Two of these connect a servo's cranks to the middle joint of a robot thumb, one on each side, so 400 are needed a year. Each joins two parallel steel pins of 2.0 mm diameter, 14.25 mm apart, and both pins turn in it through 85°. Together the pair passes up to 1.6 N m at a lever that shrinks to 3.8 mm, so one link pushes or pulls with 210 N. Take the crank's pin as datum. At rest the crank's shaft, 5.9 mm round, has its centre 3.5 mm along the line to the other pin and 4 mm to one side, and the datum pin circles that shaft at 5.3 mm. Between gearbox and crank there is 1.4 mm of room. The joint runs dry.

A flat plate is enough: two eyes and a waist. Phosphor bronze is kind to steel pins, so I leave out bushes, but it does not lubricate itself. At 210 N each eye bears 210 / (2 × 1.2) = 88 MPa, and bare it would wear loose. So I rub molybdenum disulphide powder into both eyes before assembly, which keeps the joint dry; how long that lasts is still to be tested. I cut the outline by laser from 1.2 mm sheet, which leaves 0.2 mm of the gap free, then drill and ream both eyes to 2.02 mm in one jig so that their spacing holds.

The waist is 2.4 mm wide. Placed centrally, its edge would lie 2.8 mm from the shaft's centre and strike the 2.95 mm radius. So I shift it 0.7 mm to the far side, flush with the eyes, and about 0.5 mm stays clear.

The shift adds bending. Direct stress is 210 / 2.88 = 73 MPa, and 210 × 0.7 mm on a section modulus of 1.15 mm³ adds 128 MPa. About 200 MPa at peak calls for sheet of a hard temper.

The model, in CadQuery:

```python
"""Thumb link. Bowed, to clear the crank shaft.

The origin is in the eye on the joint's pin. The crank's pin is at x = 14.25, and the crank's shaft passes on the +y side.
"""

import math
import cadquery as cq

CLOSE = 0.02
DOWEL_D = 2
EYE_BORE = DOWEL_D + CLOSE
EYE_R = 1.9  # radius of an eye
LINK_HALF = 1.2
THUMB_L = 54.5
THUMB_CRANK_Z = 40.25
THUMB_LINK_T = 1.2
HOLLOW_R = 2

span = THUMB_L - THUMB_CRANK_Z
waist = 2 * LINK_HALF - EYE_R  # the waist's +y side; its other side is flush with the eyes

# Each hollow's centre is (blend, neck) from its eye, and it meets the eye at (u, v).
neck = waist + HOLLOW_R
blend = math.sqrt((EYE_R + HOLLOW_R) ** 2 - neck ** 2)
u = blend * EYE_R / (EYE_R + HOLLOW_R)
v = neck * EYE_R / (EYE_R + HOLLOW_R)

result = (
    cq.Workplane("XY")
    .moveTo(0, -EYE_R)
    .lineTo(span, -EYE_R)
    .threePointArc((span + EYE_R, 0), (span - u, v))
    .tangentArcPoint((span - blend, waist), relative=False)
    .lineTo(blend, waist)
    .tangentArcPoint((u, v), relative=False)
    .threePointArc((-EYE_R, 0), (0, -EYE_R))
    .close()
    .pushPoints([(0, 0), (span, 0)])
    .circle(EYE_BORE / 2)
    .extrude(THUMB_LINK_T)
)
```
